An 11.4 kg drone lands on four of these, one under each motor, on hard level ground; each bears 28 N at rest and more on touchdown. Taking the centre of the motor seat's underside as datum, four M4 screw heads, 7 mm wide and 4 high, stand at (±10.6, ±10.6), and the seat's side walls are 25 mm away across the arm. The lowest part of the frame hangs 17.3 mm below the datum, sinks about 2 mm more as the loaded arms bend, and must then stay at least 8 mm off the ground. We need 2,400 a year, for dry outdoor use.

Ground clearance sets the height: 28.3 mm leaves 11 mm under the frame, or about 9 with the arms bent. The material should give on touchdown, so the foot is moulded in TPU.

It is a hollow cone, 22 mm wide at the top and 14 at the tip, with a wall of about 2.4 mm. A solid cone would be heavier, stiffer and slow to cool. At rest the narrow end carries 28 N on about 93 mm², or 0.3 MPa, which leaves plenty for a hard landing. The tip is rounded by 3 mm.

A flange, 36 mm square and 2.5 thick, spreads the load on the seat. Its four holes, 7.4 mm widening to 7.6, fit over the screw heads, which then hold the foot against sideways scuffing. The heads pass through with play and cannot hold it up, so the flange is stuck to the seat with adhesive film. The cone and the tapered holes let it leave the mould.

The model, in CadQuery:

```python
"""Foot. A hollow cone on a flange that clears the motor screws' heads; z from the underside of the motor's seat."""

from math import cos, radians, sin
import cadquery as cq

ARM_W = 16
TUBE_WALL, BOND = 1.5, 0.1
ARM_T = ARM_W - 2 * (TUBE_WALL + BOND)      # height of the motor mount, which carries the seat and is bonded into the arm's square tube
FOOT_H = 18                         # from the ground to the motor mount's underside; the foot's own height is SEAT_UNDER_Z
ARM_Z = FOOT_H
DECK_Z = ARM_Z + ARM_T
SEAT_T = 2.5
FOOT_W, FOOT_R, FOOT_FLOOR, FOOT_BORE = 36, 7, 2.5, 7.4
FOOT_CONE, FOOT_WALL = (22, 14), 2.4
SEAT_UNDER_Z = DECK_Z - SEAT_T
MOTOR_PCD = 30


def turned(half_section):
    """A solid of revolution about z from (radius, z)."""
    return cq.Workplane("XZ").polyline(half_section).close().revolve(360, (0, 0, 0), (0, 1, 0))


MOTOR_HOLES = [(MOTOR_PCD / 2 * cos(radians(a)), MOTOR_PCD / 2 * sin(radians(a))) for a in range(45, 360, 90)]

top, tip = (d / 2 for d in FOOT_CONE)
flange = cq.Sketch().rect(FOOT_W, FOOT_W).vertices().fillet(FOOT_R)
bore = cq.Solid.makeCone(FOOT_BORE / 2 + 0.1, FOOT_BORE / 2, FOOT_FLOOR, pnt=cq.Vector(0, 0, -FOOT_FLOOR))

result = (
    cq.Workplane("XY")
    .placeSketch(flange)
    .extrude(-FOOT_FLOOR, taper=2)
    .union(turned([(0, -FOOT_FLOOR), (top, -FOOT_FLOOR), (tip, -SEAT_UNDER_Z), (0, -SEAT_UNDER_Z)]))
    .faces("<Z")
    .edges()
    .fillet(3)
    .cut(turned([(0, 0), (top - FOOT_WALL + 0.4, 0), (tip - FOOT_WALL + 0.4, FOOT_WALL - SEAT_UNDER_Z), (0, FOOT_WALL - SEAT_UNDER_Z)]))
    .cut(cq.Workplane("XY").pushPoints(MOTOR_HOLES).eachpoint(lambda loc: bore.moved(loc)))
)
```
